This pinion passes the drive from a servo's first wheel to its second. It spins at up to 3,840 rpm on a fixed, hardened 2 mm pin and carries 0.03 N m at stall.

Zero is a plane 0.05 mm above the bush face on which it rests. An acetal wheel with a 1 mm web, from 0.15 to 1.15 mm, drives it and must never slip. The brass wheel that it drives has 48 teeth, module 0.3, 20°, profile shift -0.4, lies from 1.65 to 3.65 mm and has its axis 9 mm away. The next gear on the same pin begins at 4.15 mm. Grease is put in once, at assembly. Our yearly need is 30,000, and we can't grind bores under 3 mm.

With 48 teeth opposite and 9 mm between axes, module 0.3 leaves 12 teeth here. So few would be undercut, and a shift of +0.4 prevents that.

The force at the teeth is about 0.03 / 0.0018 = 17 N. Quenched and tempered 42CrMo4 carries it as it comes from the bar, so nothing distorts the bore after reaming. The bore is 2.03 mm, for 0.03 mm of running play.

The blank is turned with a step and then hobbed right through in one pass. On the lower 1.15 mm the teeth are cut down to 3.9 mm diameter. These stubs are a key for the acetal web, which is moulded round them. Above them the full teeth run on to 4.1 mm, past both edges of the brass wheel.

CAD program (CadQuery, mm):

```python
"""Pinion 1. Its teeth run on as stubs, round which wheel 1 is moulded."""

import math
import cadquery as cq

MESH_1, MESH_2, MESH_3, MESH_4 = (0.3, 11, 49), (0.3, 12, 48), (0.4, 10, 35), (0.5, 11, 33)
SHIFT, TOPPING = 0.4, 0.15  # in modules: profile shift, plus on the pinions and minus on the wheels; the pinions' tips are cut back to a broad land
PRESSURE_ANGLE = 20
ROOT_FILLET = 0.35  # in modules; it clears the corners of the mating tips
THINNING = {MESH_1: 0.03, MESH_2: 0.03, MESH_3: 0.022, MESH_4: 0.023}  # off each tooth; the last two meshes set the output's backlash, and have no more than runs free on moulded centres
GEAR_BORE_D = 2.03
GEAR_GAP = 0.05
CENTRE_PIN_L = 12.8
PIN_TOP_Z = 32.1
CENTRE_PIN_Z = PIN_TOP_Z - CENTRE_PIN_L
BUSH_L = 1.5
PINION_1_Z, PINION_1_L, STUB_D = CENTRE_PIN_Z + BUSH_L + GEAR_GAP, 4.1, 3.9
WHEEL_1_Z = 20
WHEEL_1_T = 2


def tip_d(module, teeth, shift, thin):
    return module * (teeth + 2 + 2 * shift - 2 * TOPPING * (shift > 0))


def pinion_of(mesh):
    return mesh[0], mesh[1], SHIFT, THINNING[mesh]


def toothed(module, teeth, shift, thin):
    """Involute outline, with a tooth on +x."""
    alpha, pitch_r = math.radians(PRESSURE_ANGLE), module * teeth / 2
    base_r, root_r = pitch_r * math.cos(alpha), pitch_r - module * (1.25 - shift)
    tip_r, corner = tip_d(module, teeth, shift, thin) / 2, ROOT_FILLET * module
    round_r = root_r + corner
    foot_r = max(base_r, round_r)
    thick = module * (math.pi / 2 + 2 * shift * math.tan(alpha)) - thin

    def half(r):
        a = math.acos(min(base_r / r, 1))
        return thick / (2 * pitch_r) + math.tan(alpha) - alpha - math.tan(a) + a

    def at(r, angle):
        return r * math.cos(angle), r * math.sin(angle)

    step, mid_r = 2 * math.pi / teeth, (foot_r + tip_r) / 2
    root = [(round_r - corner * math.sin(t), half(foot_r) + corner * (1 - math.cos(t)) / round_r) for t in (0, math.pi / 4, math.pi / 2)]
    floor = root[-1][1]
    outline = cq.Workplane("XY").moveTo(*at(root_r, -floor))
    for k in range(teeth):
        a = k * step
        rising = [at(r, a - angle) for r, angle in root]
        falling = [at(r, a + angle) for r, angle in root]
        outline = outline.threePointArc(rising[1], rising[0])
        if foot_r > round_r:
            outline = outline.lineTo(*at(foot_r, a - half(foot_r)))
        outline = (
            outline.threePointArc(at(mid_r, a - half(mid_r)), at(tip_r, a - half(tip_r)))
            .threePointArc(at(tip_r, a), at(tip_r, a + half(tip_r)))
            .threePointArc(at(mid_r, a + half(mid_r)), at(foot_r, a + half(foot_r)))
        )
        if foot_r > round_r:
            outline = outline.lineTo(*falling[0])
        outline = outline.threePointArc(falling[1], falling[2]).threePointArc(
            at(root_r, a + step / 2), at(root_r, a + step - floor)
        )
    return outline.close()


stub = WHEEL_1_Z + WHEEL_1_T - PINION_1_Z
result = (
    toothed(*pinion_of(MESH_2))
    .extrude(PINION_1_L)
    .cut(cq.Workplane("XY").circle(STUB_D).circle(STUB_D / 2).extrude(stub))
    .faces(">Z")
    .workplane(origin=(0, 0, 0))
    .hole(GEAR_BORE_D)
)
```
